A small power board rides on the flexible spine of a research robot, on a spacer 10 mm long and 24 mm wide. The holder you design sits on that spacer, whose top centre is the datum; two M3 bolts with cap heads stand at y = ±7.5 mm and must stay reachable with the board fitted. The board measures 40 x 24 x 1.6 mm and has two screw holes at opposite corners, 34 mm apart lengthwise and 18 mm across, the rear one on the +y side. Its underside has soldered pins. Plugs are pushed down into it by hand with up to 30 N, the farthest 15 mm beyond the board's middle. Two sit near the corners without screws: one 14 mm behind the middle and 7 mm toward -y, the other 16 mm ahead of it and 4 mm toward +y. Free room lies to the rear, up to 50 mm; nothing may hang below the spacer's top, because the spine moves there. Leads need 20 mm above the board, and a track passes 34 mm above the datum. Five holders a year.

The bolts must stay free, so the board sits entirely behind them: it starts 5 mm from their line, and the holder becomes a tray with a tab. The tray ends at 46 mm, inside the room given.

Being held at one end, it is a cantilever, and the push on the plugs sets its thickness. The farthest plug is 35 mm from the spacer's edge, so 30 N makes 1,050 N mm. The tray's floor is 30.8 mm wide but ends 1 mm inside that edge, so the tab takes the load: 24 mm wide and 4 mm thick, it has 64 mm³ and sees up to 16 MPa, which ABS stands. A window in the floor saves material, and rims along both sides stiffen the tray past it and locate the board with 0.4 mm of play.

Two posts 6.5 mm high, with 1.7 mm pilots for tapping screws, hold the board 2.5 mm above the floor, clear of its pins. Its other two corners have no screws, and plugs sit near both: on the posts alone, 30 N on the rear one, 12.7 mm off the line between the posts, tips the board with 380 N mm, which only the two small screws resist, at some 55 N each as it tips over the posts' edges. So a rest 6.5 mm high stands under each of these corners, reaching 3 mm in from the rim and from the board's end. Every plug lies inside the four supports, and a push on it goes down into the tray. The board's top is then at 8.1 mm, which leaves the leads 26 mm. The holder is printed on its flat floor, without supports.

The part in build123d (millimetres):

```python
"""Power holder."""

from build123d import *

MOUNT_Y = 7.5
M3_CLEAR = 3.4
RISER_L = 10
RISER_W = 24
TRAY_T, TRAY_RIM, TRAY_GAP, POST_H, POST_D, POST_PILOT = 4, 3, 5, 6.5, 5.5, 1.7  # thick enough for 30 N on the farthest plug
BOARD_T = 1.6
BOARD_INSET = 3
REST = 3  # reach of the rests under the board's two corners without screws, where plugs would tip it
POWER_SIZE = (40, 24)
POWER_HOLES = [(i * (POWER_SIZE[0] / 2 - BOARD_INSET), -i * (POWER_SIZE[1] / 2 - BOARD_INSET)) for i in (-1, 1)]


def block(x, y, z, mode=Mode.ADD):
    """A box between two values on each axis."""
    with Locations((min(x), min(y), min(z))):
        Box(abs(x[1] - x[0]), abs(y[1] - y[0]), abs(z[1] - z[0]), align=Align.MIN, mode=mode)


UP = (Align.CENTER, Align.CENTER, Align.MIN)
CUT = Mode.SUBTRACT


def mount_holes(z, depth, d=M3_CLEAR):
    """The two holes for the M3 bolts."""
    with Locations((0, MOUNT_Y, z), (0, -MOUNT_Y, z)):
        Cylinder(d / 2, depth, align=UP, mode=CUT)


def board_x(size):
    return -TRAY_GAP - size[0] / 2


size = POWER_SIZE
holes = POWER_HOLES

x, half = board_x(size), size[1] / 2 + 0.4
with BuildPart() as holder:
    with BuildSketch():
        with Locations((x, 0)):
            RectangleRounded(size[0] + 2, 2 * (half + TRAY_RIM), 1)
            RectangleRounded(size[0] - 16, size[1] - 14, 3, mode=CUT)
        RectangleRounded(RISER_L + 2, RISER_W, 1)
    extrude(amount=TRAY_T)
    for s in (1, -1):
        block((x - size[0] / 2, x + size[0] / 2), (s * half, s * (half + TRAY_RIM)), (0, POST_H + BOARD_T))
        block((x + s * (size[0] / 2 - REST), x + s * size[0] / 2), (s * (half - REST), s * half), (0, POST_H))
    with Locations(*((x + u, v, 0) for u, v in holes)):
        Cylinder(POST_D / 2, POST_H, align=UP)
        Cylinder(POST_PILOT / 2, POST_H, align=UP, mode=CUT)
    mount_holes(0, TRAY_T)

result = holder.part
```
